- Rides up a palletizer's 254 mm wide column and carries a 1.9 m arm.
- Datum: middle of the four guide blocks, on their faces; x across, y up.
- Blocks: 60 mm wide, at x ±95, y ±150, with M8 threads on 40 x 40 mm. The +x pair needs a side datum; the other must float.
- Chain: 41 mm wide, 8 mm before the blocks' faces; its anchor ends at y 90. Its lug needs M10 at x ±48, y 135.
- Front: 95 mm square beam at y -58, 1.0 kN m; 12.7 mm yoke at y -198.
- Back: two ribs, x ±48; between them two 25.4 mm bars, y 65 and -135, which hold the lift's buffers, about 2 kN each.
- M6: x -90, y -10, -95; x -100, y 23, 39. M4: x ±18, y 62.
- Side edge +x, M5: y -108 and 173, ±12.5.
- Top edge, y 203, M4: x -90.4, -106.4.
- 60 yearly.

Guide blocks need true seats, and the beam's weld would warp them. So a 19.05 mm S235 plate is laser-cut and welded up first; both lanes are then milled to leave 15.88 mm.

The land left between the lanes does two jobs. Its +x shoulder, at x 65, is the side datum for that pair of blocks. Its other edge stands 0.5 mm clear, so the second pair can follow its rail. The ribs also sit on this thicker strip.

The plate is 254 mm wide and runs from y -240 to 203, past the yoke and the upper blocks. A 64 mm notch, open at the top and starting at y 85, lets the chain and its anchor hang in line with the plate.

Each row of blocks takes 1,000 / 0.3 = 3.3 kN. Over 160 mm to the beam's top edge, that gives about 50 MPa in the plate alone, without help from the ribs.

The part in CadQuery (millimetres):

```python
"""Carriage plate."""

from math import pi, radians, sin, tan
import cadquery as cq

LIFT_UP = 970
LIFT_DOWN = 1075
COLUMN = 254
FACE = COLUMN / 2
SEAT_T = 5.9
RAIL_GAUGE = 190
BLOCK_W = 60
BLOCK_H = 42
BLOCK_HOLES = 40
BLOCK_ROWS = 300
CHAIN_PITCH = 19.05
CHAIN_INSIDE = 35.3
CHAIN_PLATE = 1.75
TEETH = 33
PITCH_R = CHAIN_PITCH / 2 / sin(pi / TEETH)
SPROCKET_X = -83
CHAIN_FRONT = SPROCKET_X - PITCH_R
CARRIAGE_Z, CARRIAGE_T, CARRIAGE_UP, CARRIAGE_DOWN = 1675, 15.88, 203, 240
CARRIAGE_BACK = -FACE - SEAT_T - BLOCK_H
LAND_T, LAND_PLAY = 3.17, 0.5  # the blocks' lanes are milled after welding; the land between them is the +x blocks' datum
NOTCH_W, NOTCH_FROM = 64, 85
LUG_BOLTS = 96
LUG_UP = 135
SENSOR_GAP = 2
SENSOR_NOSE = 25
LIMITS_Z = (442, 2868)
FLAG_WIDTH, FLAG_SCREWS = 100, 25
FLAGS_UP = (LIMITS_Z[0] + LIFT_DOWN + FLAG_WIDTH / 2 - CARRIAGE_Z, LIMITS_Z[1] - LIFT_UP - FLAG_WIDTH / 2 - CARRIAGE_Z)
SLACK_SCREWS = (44, 60)
SLACK_Y = CHAIN_INSIDE / 2 + CHAIN_PLATE + SENSOR_GAP + SENSOR_NOSE
CARRIER_TOP = 1812
CARRIER_SCREWS = [(147, -100), (232, -100)]
ECHAIN_Y = 190
CARRIAGE_EARTHS = [(-100, 23), (-100, 39)]
VALVE_UP = 62
VALVE_SCREWS = 36
COARSE = {3: 0.5, 4: 0.7, 5: 0.8, 6: 1, 8: 1.25, 10: 1.5, 12: 1.75, 14: 2, 16: 2}
CLEAR = {3: 3.4, 4: 4.5, 5: 5.5, 6: 6.6, 8: 9, 10: 11, 12: 13.5, 16: 17.5}


def blind_threads(workplane, d, depth, points):
    """Cutters for blind threads, down from the workplane: a blind thread is drilled three pitches deeper."""
    core = round(d - COARSE[d] + 1e-3, 1)
    deep = depth + 3 * COARSE[d]
    tip = deep + core / 2 / tan(radians(59))
    side = [(0, 0), (d / 2, 0), (d / 2, -depth), (core / 2, -depth), (core / 2, -deep), (0, -tip)]
    cutter = cq.Workplane("XZ").polyline(side).close().revolve(360, (0, 0, 0), (0, 1, 0)).val()
    return workplane.pushPoints(points).eachpoint(lambda loc: cutter.moved(loc), useLocalCoordinates=True)


RAILS_Y = (-RAIL_GAUGE / 2, RAIL_GAUGE / 2)
BLOCK_POINTS = [(i * BLOCK_HOLES / 2, j * BLOCK_HOLES / 2) for i in (-1, 1) for j in (-1, 1)]
BLOCKS = [(y, z) for y in RAILS_Y for z in (-BLOCK_ROWS / 2, BLOCK_ROWS / 2)]
CARRIAGE_HOLES = [(x + i, y + j) for x, y in BLOCKS for i, j in BLOCK_POINTS]
LUG_THREADS = [(s * LUG_BOLTS / 2, LUG_UP) for s in (-1, 1)]
CARRIER_THREADS = [(-ECHAIN_Y - y, CARRIER_TOP - x - CARRIAGE_Z) for x, y in CARRIER_SCREWS]
VALVE_THREADS = [(s * VALVE_SCREWS / 2, VALVE_UP) for s in (-1, 1)]
FLAG_THREADS = [(y + s * FLAG_SCREWS / 2, 0) for y in FLAGS_UP for s in (-1, 1)]
SLACK_THREADS = [(0, -SLACK_Y - x) for x in SLACK_SCREWS]
LAND_HALF = (RAIL_GAUGE - BLOCK_W) / 2

notch = (
    cq.Workplane("XY", origin=(0, NOTCH_FROM, -LAND_T))
    .box(NOTCH_W, CARRIAGE_UP, LAND_T + CARRIAGE_T, centered=(True, False, False))
    .edges("|Z")
    .fillet(10)
)
lanes = (
    cq.Workplane("XY", origin=(0, 0, -LAND_T))
    .pushPoints([(LAND_HALF + FACE / 2, 0), (LAND_PLAY - LAND_HALF - FACE / 2, 0)])
    .box(FACE, 2 * COLUMN, LAND_T, centered=(True, True, False))
)
plate = (
    cq.Workplane("XY", origin=(0, (CARRIAGE_UP - CARRIAGE_DOWN) / 2, -LAND_T))
    .rect(COLUMN, CARRIAGE_UP + CARRIAGE_DOWN)
    .extrude(LAND_T + CARRIAGE_T)
    .edges("|Z")
    .fillet(3)
    .cut(notch)
    .cut(lanes)
)

plate = (
    plate.faces(">Z")
    .workplane(origin=(0, 0, 0))
    .pushPoints(CARRIAGE_HOLES)
    .hole(CLEAR[8])
    .pushPoints(LUG_THREADS)
    .hole(10)
    .pushPoints(CARRIER_THREADS + CARRIAGE_EARTHS)
    .hole(6)
)

front = cq.Workplane("XY", origin=(0, 0, CARRIAGE_T))
side_edge = cq.Workplane("YZ", origin=(FACE, 0, CARRIAGE_T / 2))
top_edge = cq.Workplane("ZX", origin=(0, CARRIAGE_UP, CARRIAGE_BACK - CHAIN_FRONT))
plate = (
    plate.cut(blind_threads(front, 4, 10, VALVE_THREADS))
    .cut(blind_threads(side_edge, 5, 11, FLAG_THREADS))
    .cut(blind_threads(top_edge, 4, 8, SLACK_THREADS))
)

result = plate
```
